A spraying drone of 67 kg lands on two of these, one on each side. Take the middle of the ground run's axis as the origin, in the skid's own plane. The two ends go into 22.1 mm sockets under the frame, with floors at (±176, 686) mm and axes that lean inward by 25° from upright. An M5 bolt crosses each end 22 mm from its tip, square to the tube and level when the drone stands. As the skid's plane leans in by 16.5° toward the frame, each bolt lies 35° off that plane's normal, its outboard end turned toward the other leg.

Foam sleeves of 125 mm length, centred at ±252 mm on the ground run, take the landing. Clamps for a brace grip the legs 396 mm up. Landings reach 2 g on rough ground, or 329 N per sleeve, and must leave no lasting bend.

One continuous tube makes both legs and the ground run. It needs no joint near the ground, where one would catch crops and take every knock.

The leg lines meet the ground line at ±496 mm, but the bend rounds that corner off at 439 mm. A sleeve thus pushes up 187 mm inside it: 329 N x 0.187 m = 62 N m. A 22 mm tube with a 1.5 mm wall has a modulus of 464 mm³ and sees 133 MPa, against 276 MPa for 6061-T6. A 1 mm wall would reach 186 MPa, which leaves less for a worse landing.

Each bend turns 115° at 100 mm radius, about 4.5 tube diameters. This stretches the outer skin by 11 / 100 = 11%, about as much as 6061-T6 bears before it cracks, so the tube must be bent in the softer T4 temper and then aged to T6, which gives it the 276 MPa. Between the bends 678 mm stay straight, enough for both sleeves. After bending, the two 5.5 mm bolt holes are drilled in a jig, so that they line up with sockets fixed to the frame.

The part in CadQuery (millimetres):

```python
"""Skid."""

import math
import cadquery as cq


def sin(angle):
    return math.sin(math.radians(angle))


def cos(angle):
    return math.cos(math.radians(angle))


CLEAR = {3: 3.4, 4: 4.5, 5: 5.5, 6: 6.6}
ARM_Z = 730
PLATE_T = 2
PLATE_GAP = 60
FLOOR_Z = ARM_Z - PLATE_GAP / 2
BELLY_Z = FLOOR_Z - PLATE_T
LEG_D, LEG_WALL, LEG_BEND_R, LEG_SPLAY, LEG_LEAN = 22, 1.5, 100, 16.5, 25
SKID_CORNER = 496
PAD_D = 38
LEG_L = (BELLY_Z - PAD_D / 2) / cos(LEG_SPLAY) / cos(LEG_LEAN)
LEG_SEAT = 24
LEG_BOLT_AT = 46
DOWN = cq.Vector(0, -cos(LEG_SPLAY), -sin(LEG_SPLAY))  # in the skid's own frame


def leg_axis(end):
    return cq.Vector(-end * sin(LEG_LEAN), cos(LEG_LEAN), 0)


def on_leg(end, along):
    """A point on a leg's axis, measured up from the skid's corner."""
    return cq.Vector(end * SKID_CORNER, 0, 0) + leg_axis(end) * along


def leg_bolt(end):
    """The cross bolt of a skid's leg, in the skid's own frame."""
    way = leg_axis(end).cross(DOWN).normalized()
    return (
        cq.Workplane(cq.Plane(on_leg(end, LEG_L - LEG_BOLT_AT), normal=way))
        .circle(CLEAR[5] / 2)
        .extrude(LEG_D, both=True)
    )


def make_skid():
    tops = [on_leg(end, LEG_L - LEG_SEAT) for end in (-1, 1)]
    # from a sharp corner to where its bend begins
    bend = LEG_BEND_R * math.tan(math.radians((90 + LEG_LEAN) / 2))
    bends = [on_leg(end, bend) for end in (-1, 1)]
    path = (
        cq.Workplane("XY")
        .moveTo(tops[0].x, tops[0].y)
        .lineTo(bends[0].x, bends[0].y)
        .tangentArcPoint((-SKID_CORNER + bend, 0), relative=False)
        .lineTo(SKID_CORNER - bend, 0)
        .tangentArcPoint((bends[1].x, bends[1].y), relative=False)
        .lineTo(tops[1].x, tops[1].y)
    )
    skid = (
        cq.Workplane(cq.Plane(tops[0], xDir=(0, 0, 1), normal=leg_axis(-1) * -1))
        .circle(LEG_D / 2)
        .circle(LEG_D / 2 - LEG_WALL)
        .sweep(path)
    )
    for end in (-1, 1):
        skid = skid.cut(leg_bolt(end))
    return skid


result = make_skid()
```
